A hollow motor shaft for a robot joint, turning at up to 2,400 rpm with 6.6 Nm at peak. From its front end it carries: a wave generator with 28 mm bore and a flat, from 4 to 21 mm, which pushes up to 400 N either way; a lip seal on 30 mm, from 22.5 to 26.5; ball bearings 30 x 42 x 7 from 27.5 and from 80.5; a rotor with 44 mm bore, from 40.5 to 74.5; a brake disc with 24 mm bore and a flat, from 91 to 116, for 3.5 Nm; and an encoder ring with 22 mm bore up to 120. A 16 mm tube passes through and turns slowly, with a 22 x 3 mm seal round it at the front. Grease stands at the front, and the motor must stay dry. Generator and disc come off for service. The need is 240 a year.

The bought parts set the diameters, and strength is no issue: 6.6 Nm shears the 28 mm hub by about 2 MPa. I choose C45 because the lip seal needs a hardened land, and this steel can be hardened just there. The shaft is turned and drilled through to 17 mm, which leaves the inner tube 0.5 mm all round. The bearing seats are then ground to 30.01 mm.

The steps fall from the middle to both ends, so everything slides on from outside. A 48 mm collar, 3 mm wide, stops the rotor, which is bonded on with 0.03 mm of room. Shoulders of 33 mm locate the bearings without touching their outer rings.

At the front the step from 30 to 28 mm takes the generator's push one way, and a circlip in a 1.6 mm groove takes it the other way. One flat 13 mm from the axis drives the generator, another at 10.5 mm the brake disc, and neither needs a key. A 22 mm recess in the front end holds the small seal.

The part in CadQuery (millimetres):

```python
"""Rotor shaft 40. Its front end lies at z = -76, and it runs from there toward -Z, to -196."""

import cadquery as cq

SLIP = 0.04  # off a pilot
CLOSE_SLIP = 0.01  # off a pilot that centres a gear or an encoder ring
BEARING_FIT = 0.01  # tight on a bearing seat
RETAINED = 0.03  # a sliding seat that retaining compound fills
ROLLER_W = 13  # crossed-roller bearing
SHAFT_D, SHAFT_HUB_D, SHAFT_END_D, SHAFT_TIP_D, SHAFT_BORE = 30, 28, 24, 22, 17
HUB_FLAT, END_FLAT = 13, 10.5  # from the axis: under the wave generator; under brake disc and encoder ring
CIRCLIP, CIRCLIP_GROOVE, SHAFT_NOSE = (26.6, 32, 1.5), 1.6, 4  # DIN 471, 28 x 1.5
BALL = ("6806", SHAFT_D, 42, 7, 33.8)  # name, bore, outside, width, over the inner ring
WIRE_TUBE_D = 16
MOTOR_SEAL, TUBE_SEAL = (SHAFT_D, 37, 4), (WIRE_TUBE_D, 22, 3)  # shaft, bore, width
SPRING_ROOM = 1
ENCODER_T = 4

# The size 40 joint drive
rollers, roller_at = 2, 13
cup_l, wave_w, disc_t = 50, 17, 8
stator = (94, 60, 44)  # outside, bore, length
rotor_bore = 44
brake_l = 24

# Depths run from the robot joint's front face, z = 0, toward -Z.
roller_end = roller_at + rollers * ROLLER_W
cup_at = roller_end + disc_t
cup_end = cup_at + cup_l
wave_at = cup_end - wave_w
shaft_at = wave_at - SHAFT_NOSE
web_at = cup_end + 1.5
front_ball_at = web_at + MOTOR_SEAL[2] + 1
stator_at = front_ball_at + BALL[3] + 1
stator_end = stator_at + stator[2]
rear_ball_at = stator_end + 1
brake_at = rear_ball_at + BALL[3] + SPRING_ROOM + 2.5
encoder_at = brake_at + brake_l + 1
tip = encoder_at + ENCODER_T
start, end = stator_at + 5, stator_end - 5  # rotor span

# Diameters; the front seat is also the seal's land
_, seal_d, seal_w = TUBE_SEAL
seat = SHAFT_D + BEARING_FIT
shoulder = BALL[4] - 0.8
hub = SHAFT_HUB_D - CLOSE_SLIP
stub = SHAFT_END_D - SLIP
tip_d = SHAFT_TIP_D - CLOSE_SLIP
rotor_d = rotor_bore - RETAINED
flange_d = rotor_bore + 4

C, C_WIDE = 0.3, 0.5  # chamfers

# Half section, through corners (diameter, z)
section = [
    (SHAFT_BORE, -shaft_at - seal_w),
    (seal_d, -shaft_at - seal_w),
    (seal_d, -shaft_at - C),
    (seal_d + 2 * C, -shaft_at),
    (hub - 2 * C_WIDE, -shaft_at),
    (hub, -shaft_at - C_WIDE),
    (hub, -cup_end),
    (seat - 2 * C, -cup_end),
    (seat, -cup_end - C),
    (seat, 1 - stator_at),
    (shoulder, 1 - stator_at),
    (shoulder, 3 - start),
    (flange_d, 3 - start),
    (flange_d, -start),
    (rotor_d, -start),
    (rotor_d, -end + C_WIDE),
    (rotor_d - 2 * C_WIDE, -end),
    (shoulder, -end),
    (shoulder, -rear_ball_at),
    (seat, -rear_ball_at),
    (seat, -brake_at + C),
    (seat - 2 * C, -brake_at),
    (stub, -brake_at),
    (stub, -encoder_at + C),
    (stub - 2 * C, -encoder_at),
    (tip_d, -encoder_at),
    (tip_d, -tip + C),
    (tip_d - 2 * C, -tip),
    (SHAFT_BORE + 2 * C, -tip),
    (SHAFT_BORE, -tip + C),
]

shaft = (
    cq.Workplane("XZ")
    .polyline([(d / 2, z) for d, z in section])
    .close()
    .revolve(360, (0, 0, 0), (0, 1, 0))
)

circlip_groove = (
    cq.Workplane("XY", origin=(0, 0, -wave_at))
    .circle(SHAFT_D / 2)
    .circle(CIRCLIP[0] / 2)
    .extrude(CIRCLIP_GROOVE)
)
hub_flat = cq.Workplane("XY", origin=(HUB_FLAT, 0, -cup_end)).box(
    3, SHAFT_D, cup_end, centered=(False, True, False)
)
end_flat = cq.Workplane("XY", origin=(END_FLAT, 0, -tip)).box(
    3, SHAFT_D, tip - brake_at, centered=(False, True, False)
)

result = shaft.cut(circlip_groove).cut(hub_flat).cut(end_flat)
```
